Design the lid of a 155 x 50.5 x 40 mm mains power module, 20,000 a year. Measuring x from the front, y from the right side and z from the underside, it closes a tray whose 0.8 mm walls end at z 35.5, with 3.5 mm L slots (closed ends at x 68 and 138, z 31.3, mouths 8.5 further back) and countersunk M3 holes at x 128, z 31.3; it also meets a 1.2 mm front cap, top at z 40 and rear edge at x 8.8, with an M3 hole at x 4.6, y 16.2 and a tray tab beneath from y 42, and a bracket tapped M3 at x 55.3, y 46.4. A 38 mm wide card, centred, leaves the rear at z 4 to 5.6; a film lines the walls up to z 27.5; ahead of x 47 a latch and the bracket reach the walls up to z 34.4, and a fan reaches z 39; and the lid must admit 1.4 l/s of air at the rear, keep out a 12 mm finger and protect an 88 x 41.5 mm label.

The lid has to close flush, earth itself to the tray and come off for service. I stamp it from 0.8 mm galvanised steel in a progressive die, with a tapping step after it.

Its lips run inside the tray walls and step outward above them, so the sides are flush. They reach down to z 28, just above the film, but only to 34.6 ahead of x 48, clear of bracket and latch. Four pegs, 3 mm across and 0.45 high, are pressed out of the lips; they drop into the L slots and lock as the lid slides forward.

At the front a tongue steps down 1.2 mm and passes under the cap. It and both lips carry drawn M3 collars, because 0.8 mm alone holds too little thread. The bracket's screw gets a countersink.

The rear wall has 45 holes of 4.1 x 4.6 mm, about 840 mm², so air enters at only 1.7 m/s. The card opening is 40 wide and leaves 2.5 above the card. A recess 0.4 deep keeps the 0.1 mm label below the surface.

The model, in CadQuery:

```python
"""Cover."""

from math import radians, tan
import cadquery as cq

L, W, H = 155, 50.5, 40
T = 0.8
R = 0.8
CAP_T = 1.2
BEND = R + T
JOGGLE = 1 / tan(radians(30))  # run of a step for each mm of its depth; a gentle step
CAP, SEAM = 8.8, 0.3
GAP = 0.1  # between a panel and the walls beside it
WALL_H, LIP_Z, SHORT_LIP_Z, LIP_X = 35.5, 28, 34.6, 48  # the cover's lips lie inside the walls
TONGUE_X, TONGUE_Y = 2, (2.6, 41.3)  # under the front cap
PEG_D = 3
PEG_H = 0.45
PEG_XS = (68, 138)
PEG_Z = 31.3
RECESS_X, RECESS, RECESS_R, RECESS_H = 106.8, (90.4, 42.5), 1.5, 0.4
VENT_R = 0.4
REAR_VENT, REAR_WEB, REAR_VENT_Z, TONGUE_ROOM = (4.1, 4.6), 1, 23, 2.5  # the last: over the card edge
M3 = 3
COLLAR_H = 1
SCREW_SINK = (5.3, 4.2)
CAP_SCREW = (4.6, 16.2)
TOP_SCREW = (55.3, 46.4)
SIDE_SCREW_X = 128
STANDOFF_H = 4
BOARD_T = 1.6
BOARD_TOP = STANDOFF_H + BOARD_T
EDGE_W = 38
SIDE_SEATS = [
    cq.Plane.named("XZ", (SIDE_SCREW_X, T, PEG_Z)),
    cq.Plane.named("ZX", (SIDE_SCREW_X, W - T, PEG_Z)),
]
TONGUE_SEAT = cq.Plane.named("XY", (*CAP_SCREW, H - CAP_T))


def section(*corners, t=T, r=R):
    """A bent sheet seen from its end, from the corners of its middle line."""
    points = [cq.Vector(*corner) for corner in corners]
    runs = [(b - a).normalized() for a, b in zip(points, points[1:])]
    normals = [cq.Vector(-run.y, run.x) for run in runs]
    miters = [(a + b) * (t / 2 / (1 + a.dot(b))) for a, b in zip(normals, normals[1:])]
    miters = [normals[0] * (t / 2), *miters, normals[-1] * (t / 2)]
    outline = [p + m for p, m in zip(points, miters)]
    outline += [p - m for p, m in zip(points[::-1], miters[::-1])]
    bent = cq.Sketch().polygon([*outline, outline[0]])
    for corner, miter, before, after in zip(points[1:], miters[1:], runs, runs[1:]):
        for offset in (miter, miter * -1):
            radius = r if offset.dot(after - before) > 0 else r + t  # inside or outside of the bend
            vertex = cq.selectors.NearestToPointSelector((corner + offset).toTuple())
            bent.vertices(vertex).fillet(radius).reset()
    return bent


def block(xs, ys, zs):
    return cq.Workplane("XY", origin=(xs[0], ys[0], zs[0])).box(
        xs[1] - xs[0], ys[1] - ys[0], zs[1] - zs[0], centered=False
    )


def about(middle, width):
    return middle - width / 2, middle + width / 2


def pegs(y):
    """Pegs on both sides, standing outward from y and from its mirror image."""
    return (
        cq.Workplane("XZ", origin=(0, y, PEG_Z))
        .pushPoints([(x, 0) for x in PEG_XS])
        .circle(PEG_D / 2)
        .extrude(PEG_H)
        .mirror("XZ", (0, W / 2, 0), union=True)
    )


front, top, step = CAP + SEAM, H - T / 2, WALL_H + 0.3
side = [(1.5 * T, LIP_Z), (1.5 * T, step), (T / 2, step + JOGGLE * T), (T / 2, top)]
cover = (
    cq.Workplane("YZ", origin=(front, 0, 0))
    .placeSketch(section(*side, *[(W - y, z) for y, z in side[::-1]]))
    .extrude(L - BEND - front)
)
cover = cover.cut(block((0, LIP_X), (0, W), (0, SHORT_LIP_Z)))  # clear of fan and latch

root = front + JOGGLE * CAP_T + 1
cover = cover.cut(block((0, root), TONGUE_Y, (H - T, H)))  # the tongue is sheared free and stepped down
tongue = (
    cq.Workplane("XZ", origin=(0, TONGUE_Y[0], 0))
    .placeSketch(
        section((root + T, top), (front + JOGGLE * CAP_T, top), (front, top - CAP_T), (TONGUE_X, top - CAP_T))
    )
    .extrude(TONGUE_Y[0] - TONGUE_Y[1])
)
cover = cover.union(tongue)

# rear grille
rear = (
    cq.Workplane("XZ", origin=(0, BEND, 0))
    .placeSketch(section((L - 2 * BEND, top), (L - T / 2, top), (L - T / 2, BEND)))
    .extrude(2 * BEND - W)
)
vents = (
    cq.Workplane("YZ", origin=(L, W / 2, REAR_VENT_Z))
    .rarray(*[size + REAR_WEB for size in REAR_VENT], 9, 5)
    .box(*REAR_VENT, 2 * T)
    .edges("|X")
    .fillet(VENT_R)
)
cover = (
    cover.union(rear)
    .union(block((L - T, L), (T + GAP, W - T - GAP), (BEND, H - BEND - T)))
    .cut(block((L - T, L), about(W / 2, EDGE_W + 2), (0, BOARD_TOP + TONGUE_ROOM)))
    .cut(vents)
)

# label recess
recess = (
    cq.Workplane("XY", origin=(RECESS_X, W / 2, 0))
    .box(*[size + 2 * RECESS_H for size in RECESS], 2 * RECESS_H)
    .edges("|Z")
    .fillet(RECESS_R + RECESS_H)
    .faces("<Z")
    .edges()
    .chamfer(RECESS_H)
)
cover = cover.union(recess.translate((0, 0, H - T))).cut(recess.translate((0, 0, H)))

cover = cover.union(pegs(T)).cut(pegs(2 * T))

# drawn and tapped M3 collars in the second sheet under each screw
for seat in (TONGUE_SEAT, *SIDE_SEATS):
    cover = cover.union(cq.Workplane(seat).circle((M3 + T) / 2).extrude(-T - COLLAR_H))
    cover = cover.cut(cq.Workplane(seat).circle(M3 / 2).extrude(-T - COLLAR_H))

rim, hole = SCREW_SINK
cover = (
    cover.copyWorkplane(cq.Workplane("XY", origin=(0, 0, H)))
    .pushPoints([TOP_SCREW])
    .cskHole(hole, rim, 90)
)

result = cover
```
